Upper housing of a pool cleaner, 40,000 a year, chlorinated water. Datum: floor, plan centre, y rearward, left at −x; mm.
- Below: lower housing's rim at z 92, 184 wide, y −88 to 120. 4.2 screws rise at (±74,−46), (±66,72), (±76,22).
- At the seam: turbine axis y −14, 88 discs, 35 × 10 bearings from x ±53 outward, left one locating; 120 N knocks.
- Rear screen: 2 thick, outer radius 116.6, ±22°, 34 above the seam.
- Underneath: steering cover, 79 wide, round (0,72), front y 32, up to z 139.5; flange z 102.2, 3.5 screws at (±47,60).
- Axle 3 at (0,72); spindle 8 at (0,90.4); gear pin 3 at (−22.2,68.4), gear underside z 150, tooth force 12 N.
- Above: turning hose cone on a 33 bore neck at (0,6), end z 157; dome bosses 8 across at (±76,−26), (±74,48), z 166, 100 N together; floats, bore 9.3, at (±58,−50).
- Air must escape.

So many seats in one piece call for a moulding, and ABS holds them true and takes thread-forming screws. I make it an inverted tray, 2.5 mm thick, with its deck at z 142; the underside then clears the 88 mm discs by 3.5 mm. Everything draws up or down.

The turbine gets its own chamber, with half a bearing seat on each side. The left seat leaves 0.3 mm of end play each way and the right one 1 mm, so only one bearing locates. A funnel narrows from 52 mm to the 33 mm neck, with four gussets against the hose's tilt.

The dome stands on four hollow towers with flared cups, which guide its bosses in blind; each screw carries 25 N. The gear pin is gripped over about 7.5 mm by a hole 0.04 mm under size. A lip laps 3 mm over the lower rim with 0.2 mm of play. Screw bosses are cored from above against sink marks, and eight 1.5 mm holes through the deck let the air out of every bay under it. Four of them serve the middle of the front and the rear. The ribs shut off four more bays, though, one in each front corner and one beside each bearing pocket: without holes of their own these keep a layer of air 14 mm deep, some 65 cm³ in all, which lifts the head by 0.65 N. So each of them has its hole too, at (±45,−74) and (±78,−8).

The model, in CadQuery:

```python
"""Upper middle body."""

from math import radians, sqrt, tan
import cadquery as cq

WALL = 2.5
DRAFT = 1.0
SLIGHT = 0.6  # draft of ribs, bosses, bores and journals
SIDES = (-1, 1)
BOSS_D, PILOT_D, CLEAR_D = 8.6, 3.3, 4.5  # for 4.2 thread-forming screws
SMALL_BOSS_D = 7.4
SMALL_PILOT_D = 2.7
TURBINE_Y, TURBINE_Z = -14, 92
CONE_Y = 6
STEER_Y = 72  # the steering turbine's axle
SEAM_Z = TURBINE_Z
DECK_Z = 142
BODY_FRONT, BODY_SIDE, BODY_REAR_R, BODY_CORNER, BODY_REAR_X, BODY_ROUND = -88, 92, 120, (84, -76), 85, 28
CHAMBER_X, CHAMBER_FRONT, CHAMBER_REAR, CHAMBER_WALL = 50.4, -62, 34, 2
BUMPER_SCREWS = [(s * x, y) for x, y in ((74, -46), (66, 72)) for s in SIDES]
JOINT_SCREWS = [(s * 76, 22) for s in SIDES]
TOWERS = [(s * x, y) for x, y in ((76, -26), (74, 48)) for s in SIDES]
TOWER_Z, TOWER_D, TOWER_CUP, DOME_BOSS_D = 166, 14.5, 3, 8
WINDOW_X, WINDOW_HALF = 38, 28
SCREEN_R, SCREEN_THICK, SCREEN_ANGLE, SCREEN_HALF = 116.6, 2, 22, 34
FLOAT_HIGH = 32
DECK_FLOATS = [(s * 58, -50) for s in SIDES]  # this pair rights the head, and trims it against two more floats in the lower housing
AIR_HOLES, AIR_HOLE_D = [(s * x, y) for x, y in ((15, -74), (45, -74), (78, -8), (60, 22)) for s in SIDES], 1.5
FUNNEL_R, FUNNEL_Z, NECK_R, NECK_Z, GUSSET_R = 26, 151, 16.5, 157, 38
BEARING_D = 35
BEARING_WIDE = 10
BEARING_X = 53
BEARING_RIB, BEARING_FIT, BEARING_FLOATS = 14, 0.1, (0.3, 1)  # play of the seats, across and to each side: the left one locates the turbine
PINION_TEETH = 10
TIMER_MODULE = 0.75
TIMER_TEETH = 46
TIMER_GAP = TIMER_MODULE * (PINION_TEETH + TIMER_TEETH) / 2
TIMER_AXES = [(0, STEER_Y), (-TIMER_GAP, STEER_Y)]  # the steering axle stands on the first; the second is not used here
COVER_Z, COVER_R, COVER_WALL, COVER_SCREWS = 100, 39.5, 2.2, [(s * 47, 60) for s in SIDES]
AXLE_D = 3
SPINDLE_MODULE = 0.8
SPINDLE_TEETH = 36
SPINDLE_D = 8
IDLER_MODULE = 1.25
IDLER_TEETH = 40
IDLER_Z = 150
IDLER_PIN_D = 3
IDLER_PIN_Z = 141.5
CONE_MODULE = 1.25
CONE_TEETH = 96
SPINDLE = (0, STEER_Y + SPINDLE_MODULE * (PINION_TEETH + SPINDLE_TEETH) / 2)
PINION_Z = IDLER_Z - 1
_far, _near, _span = CONE_MODULE * (PINION_TEETH + CONE_TEETH) / 2, IDLER_MODULE * (PINION_TEETH + IDLER_TEETH) / 2, SPINDLE[1] - CONE_Y
_along = (_far**2 - _near**2 + _span**2) / (2 * _span)
IDLER = (-sqrt(_far**2 - _along**2), CONE_Y + _along)


def lean(high, draft=SLIGHT):
    return high * tan(radians(draft))


def oblong(x0, x1, y0, y1, radius=0):
    wide, deep = abs(x1 - x0) - 2 * radius, abs(y1 - y0) - 2 * radius
    sketch = cq.Workplane("XY").center((x0 + x1) / 2, (y0 + y1) / 2).rect(wide, deep)
    return sketch.offset2D(radius) if radius else sketch


def drafted(sketch, z0, z1, draft=SLIGHT):
    """Extrudes a sketch from z0 toward z1, narrowing by the draft."""
    solid = sketch.extrude(abs(z1 - z0), taper=draft)
    return (solid if z1 > z0 else solid.mirror("XY")).translate((0, 0, z0))


def block(x0, x1, y0, y1, z0, z1, radius=0, draft=SLIGHT):
    return drafted(oblong(x0, x1, y0, y1, radius), z0, z1, draft)


def posts(places, d, z0, z1, draft=SLIGHT):
    """Round bosses, d across at z0, that narrow toward z1."""
    if not draft:
        return cq.Workplane("XY", origin=(0, 0, z0)).pushPoints(places).circle(d / 2).extrude(z1 - z0)
    high = abs(z1 - z0)
    up = cq.Vector(0, 0, 1 if z1 > z0 else -1)
    return cq.Workplane("XY").newObject(
        [cq.Solid.makeCone(d / 2, d / 2 - lean(high, draft), high, cq.Vector(x, y, z0), up) for x, y in places]
    )


def holes(places, d, z0, z1, draft=0):
    return posts(places, d, z0, z1, draft)


def pilots(places, d, mouth_z, end_z):
    """Drafted holes for thread-forming screws or an insert, d across at half their depth."""
    return holes(places, d + lean(abs(end_z - mouth_z)), mouth_z, end_z, SLIGHT)


def turned(points, x=0, y=0):
    """Revolves (radius, z) points about an upright through x, y."""
    return cq.Workplane("XZ").polyline(points).close().revolve(360, (0, 0), (0, 1)).translate((x, y, 0))


def body_outline(inset):
    x, y = BODY_CORNER
    rear = (BODY_REAR_X, sqrt(BODY_REAR_R**2 - BODY_REAR_X**2))
    sharp = (
        cq.Workplane("XY")
        .moveTo(-x, y)
        .threePointArc((0, BODY_FRONT), (x, y))
        .threePointArc((BODY_SIDE, CONE_Y), rear)
        .threePointArc((0, BODY_REAR_R), (-rear[0], rear[1]))
        .threePointArc((-BODY_SIDE, CONE_Y), (-x, y))
        .close()
        .val()
    )
    face = cq.Face.makeFromWires(sharp)
    wire = face.fillet2D(BODY_ROUND, face.Vertices()).outerWire()
    if inset:
        wire = wire.offset2D(-inset)[0]
    return cq.Workplane("XY").add(wire).toPending()


def middle_body(base_z):
    """What the two middle bodies share: a tray from the seam to base_z, with its half of the turbine chamber, bearing seats and screen guides."""
    way = 1 if base_z > SEAM_Z else -1
    base = ">Z" if way > 0 else "<Z"
    floor_z, deep = base_z - way * WALL, abs(base_z - SEAM_Z) - WALL
    root = lean(deep)
    room = drafted(body_outline(WALL), SEAM_Z, floor_z, DRAFT).faces(base).edges().fillet(1)
    p = drafted(body_outline(0), SEAM_Z, base_z, DRAFT).faces(base).edges().fillet(WALL + 1).cut(room)
    # Turbine chamber, with a ribbed bearing pocket on each side
    out = CHAMBER_WALL + root
    p = p.union(block(-CHAMBER_X - out, CHAMBER_X + out, CHAMBER_FRONT - out, CHAMBER_REAR + out, floor_z, SEAM_Z, 3))
    end, half = BEARING_X + BEARING_WIDE + 3.6 + root, BEARING_D / 2 + 2.2 + root
    p = p.union(block(-end, end, TURBINE_Y - half, TURBINE_Y + half, floor_z, SEAM_Z, 2))
    p = p.cut(block(-CHAMBER_X, CHAMBER_X, CHAMBER_FRONT, CHAMBER_REAR, SEAM_Z, floor_z if way > 0 else base_z, 1.5))
    for side in SIDES:
        for y in (TURBINE_Y - half + 1, TURBINE_Y + half - 1):
            p = p.union(block(side * (end - 1), side * (BODY_SIDE - 2.6), y - 0.8, y + 0.8, floor_z, floor_z - way * BEARING_RIB))
    for side, play in zip(SIDES, BEARING_FLOATS):
        near, far, r = side * (BEARING_X - play), side * (BEARING_X + BEARING_WIDE + play), (BEARING_D + BEARING_FIT) / 2
        for d, x0, x1 in ((2 * r, near, far), (BEARING_D - 6, side * (CHAMBER_X - 2), side * (BEARING_X + BEARING_WIDE + 1.4))):
            bore = cq.Workplane("YZ", origin=(x0 - side, TURBINE_Y, TURBINE_Z)).circle(d / 2).extrude(x1 - x0 + 2 * side)
            seat = bore.intersect(block(x0, x1, TURBINE_Y - d, TURBINE_Y + d, SEAM_Z, SEAM_Z + way * d))
            p = p.cut(seat)
        p = p.cut(block(near - side * 0.5, far + side * 0.5, TURBINE_Y - r - 0.5, TURBINE_Y + r + 0.5, SEAM_Z, SEAM_Z + way, draft=30))
    coring = block(
        BEARING_X - 0.4, BEARING_X + BEARING_WIDE + 1.4, TURBINE_Y - half + 1.9, TURBINE_Y + half - 1.9, base_z, SEAM_Z + way * 11.5
    ).cut(cq.Workplane("YZ", origin=(CHAMBER_X, TURBINE_Y, TURBINE_Z)).circle((BEARING_D + 4) / 2).extrude(end - CHAMBER_X))
    p = p.cut(coring).cut(coring.mirror("YZ"))
    # Window for the screen, and its two flared grooves
    p = p.cut(block(-WINDOW_X, WINDOW_X, STEER_Y + 30, BODY_REAR_R + 10, SEAM_Z, SEAM_Z + way * WINDOW_HALF, draft=3))
    back, wall = SCREEN_R - SCREEN_THICK - 0.2, BODY_REAR_R - WALL + 0.7
    rail = cq.Workplane("XY").polyline(
        [(wall, 0), (back, 0), (back, 5), (back - 2.2, 5), (back - 2.2, -2.3), (wall, -2.3)]
    ).close()
    guide = (
        drafted(rail, floor_z, SEAM_Z)
        .union(block(back - 1, wall, -1, 2, floor_z, SEAM_Z + way * SCREEN_HALF))
        .cut(block(back - 1, wall + 3, -1, 8, SEAM_Z, SEAM_Z + way * 3, draft=20))
        .rotate((0, 0, 0), (0, 0, 1), 90 - SCREEN_ANGLE)
    )
    return p.union(guide).union(guide.mirror("YZ"))


def cover_outline(radius, front):
    return (
        cq.Workplane("XY")
        .moveTo(radius, front)
        .lineTo(radius, STEER_Y)
        .threePointArc((0, STEER_Y + radius), (-radius, STEER_Y))
        .lineTo(-radius, front)
        .close()
    )


ceiling = DECK_Z - WALL
tall = BUMPER_SCREWS + JOINT_SCREWS
p = middle_body(DECK_Z)
# Lip over the lower middle body's rim, with a lead-in
lip = (
    drafted(body_outline(-2), SEAM_Z - 3, SEAM_Z + 2, DRAFT)
    .cut(drafted(body_outline(-0.2), SEAM_Z - 3, SEAM_Z, 0))
    .cut(drafted(body_outline(-1), SEAM_Z - 3, SEAM_Z - 1.4, 30))
    .cut(drafted(body_outline(1), SEAM_Z, SEAM_Z + 2, 0))
    .cut(block(-WINDOW_X - lean(3, 3), WINDOW_X + lean(3, 3), STEER_Y, BODY_REAR_R + 10, SEAM_Z - 3, SEAM_Z + 3, draft=3))
)
p = p.union(lip)
# Ribs in front of the chamber
for x in (-30, 0, 30):
    p = p.union(block(x - 1, x + 1, BODY_FRONT + 2 + abs(x) / 20, CHAMBER_FRONT - 1, ceiling, ceiling - 25))
# The steering cover's front wall fills this gap in the turbine chamber; a fence locates it
p = p.cut(block(-COVER_R - 0.3, COVER_R + 0.3, CHAMBER_REAR - 4, CHAMBER_REAR + 6, SEAM_Z, ceiling))
fence = drafted(cover_outline(COVER_R + 1.5, CHAMBER_REAR + 10), ceiling, ceiling - 2.5, 0).cut(
    drafted(cover_outline(COVER_R - lean(ceiling - COVER_Z) + 0.2, CHAMBER_REAR), ceiling, ceiling - 2.5, 0)
)
p = p.union(fence)
# Funnel and neck under the cone, with four gussets
neck = NECK_R + WALL
p = p.union(
    turned(
        [(0, ceiling), (FUNNEL_R + 3, ceiling), (FUNNEL_R + 1, DECK_Z), (neck, FUNNEL_Z + 1), (neck - lean(NECK_Z - FUNNEL_Z - 1), NECK_Z), (0, NECK_Z)],
        0,
        CONE_Y,
    )
)
gusset = block(-GUSSET_R, GUSSET_R, -0.9, 0.9, DECK_Z, FUNNEL_Z)
gussets = (
    gusset.rotate((0, 0, 0), (0, 0, 1), 45)
    .union(gusset.rotate((0, 0, 0), (0, 0, 1), 135))
    .translate((0, CONE_Y, 0))
    .intersect(turned([(0, DECK_Z), (GUSSET_R - 0.5, DECK_Z), (neck, FUNNEL_Z), (0, FUNNEL_Z)], 0, CONE_Y))
)
p = p.union(gussets)
p = p.cut(
    turned(
        [(0, ceiling), (FUNNEL_R, ceiling), (NECK_R, FUNNEL_Z), (NECK_R - lean(NECK_Z - FUNNEL_Z, DRAFT), NECK_Z), (0, NECK_Z)],
        0,
        CONE_Y,
    )
)
# Screw bosses, cored from above
for places, d, pilot, end_z in ((tall, BOSS_D, PILOT_D, SEAM_Z), (COVER_SCREWS, SMALL_BOSS_D, SMALL_PILOT_D, COVER_Z + COVER_WALL)):
    p = p.union(posts(places, d + 2 * lean(ceiling - end_z), ceiling, end_z))
    p = p.cut(pilots(places, pilot, end_z, end_z + 17))
    p = p.cut(holes(places, d - 3.6, DECK_Z, end_z + 19, SLIGHT))
# Air holes, so that the head sinks: every bay that the ribs shut off has its own
p = p.cut(holes(AIR_HOLES, AIR_HOLE_D, ceiling, DECK_Z))
# Hollow posts for two floats
p = p.union(posts(DECK_FLOATS, BOSS_D + 0.8, DECK_Z, DECK_Z + FLOAT_HIGH - 4))
p = p.cut(holes(DECK_FLOATS, BOSS_D - 3, ceiling, DECK_Z + FLOAT_HIGH - 6, SLIGHT))
# Towers that carry the dome, each with a flared cup for its boss
p = p.union(posts(TOWERS, TOWER_D, DECK_Z, TOWER_Z + TOWER_CUP))
cup = DOME_BOSS_D / 2 + 0.2
for x, y in TOWERS:
    p = p.cut(
        turned([(0, TOWER_Z), (cup, TOWER_Z), (cup + 0.05, TOWER_Z + 1.2), (cup + 1.5, TOWER_Z + TOWER_CUP), (0, TOWER_Z + TOWER_CUP)], x, y)
    )
p = p.cut(holes(TOWERS, TOWER_D - 4.4, ceiling, TOWER_Z - WALL, SLIGHT))
p = p.cut(holes(TOWERS, CLEAR_D, TOWER_Z - WALL, TOWER_Z))
# Seats of the steering turbine's axle, the spindle and the intermediate gear's pin
p = p.union(posts([TIMER_AXES[0]], 7, DECK_Z, DECK_Z + 4))
p = p.union(posts([TIMER_AXES[0]], 7, ceiling, ceiling - 2, 0))
p = p.cut(holes([TIMER_AXES[0]], AXLE_D + 0.1, ceiling - 2, DECK_Z + 2))
p = p.union(posts([SPINDLE], SPINDLE_D + 4.6, DECK_Z, PINION_Z - 0.3))
p = p.union(posts([SPINDLE], SPINDLE_D + 4.6, ceiling, ceiling - 2, 0))
p = p.cut(holes([SPINDLE], SPINDLE_D + 0.3, ceiling - 2, PINION_Z, SLIGHT))
p = p.union(posts([IDLER], IDLER_PIN_D + 5, DECK_Z, IDLER_Z - 0.1))
p = p.cut(holes([IDLER], IDLER_PIN_D - 0.04, IDLER_PIN_Z, IDLER_Z))
p = p.cut(holes([IDLER], IDLER_PIN_D + 0.7, IDLER_Z - 0.1, IDLER_Z - 0.8, 30))

result = p
```
